We need the layer that fixes a flight controller's mount plate to the frame of a small drone, and it should stay in place for the aircraft's life. The frame plate below is flat. Along its y axis it reaches 45.5 mm each way from the centre. Frame screws stand on it at (±19.8, ±30.4) mm from that centre, with heads 5 mm across and 2.1 mm high, and a screwdriver must reach them from above through 5.8 mm holes. The mount plate is 44 x 70 mm, with ears to y = ±48.5 and a 20 x 44 mm window in its middle. Rubber dampers at (±25.5, ±41) mm stand out 2 mm below it. The plate carries about 60 g. Use is dry. Ten a year.

Bonding over a broad face needs no more screws in a crowded plate, so this is double-sided adhesive foam, cut by laser.

The thickness comes from the dampers: 3 mm keeps their undersides 1 mm off the frame plate. The width comes from the access holes. Their inner edges lie at 19.8 - 2.9 = 16.9 mm from the centre line, so a pad 32 mm wide leaves 0.9 mm each side and no screwdriver cuts the foam. At 86 mm long it ends 2.5 mm inside the frame plate.

Under the mount plate's body, less the window, about 1,400 mm² of adhesive holds 60 g, which is ample. The corners have a radius of 2 mm, so that they don't start to peel.

The part in CadQuery (millimetres):

```python
"""Mount pad."""

import cadquery as cq

THICK_TAPE = 3
MOUNT_PAD = (32, 86, THICK_TAPE)
PAD_CORNER = 2


def foam_pad(width, length, thickness):
    return (
        cq.Workplane("XY")
        .rect(width, length)
        .extrude(thickness)
        .edges("|Z")
        .fillet(PAD_CORNER)
    )


result = foam_pad(*MOUNT_PAD)
```
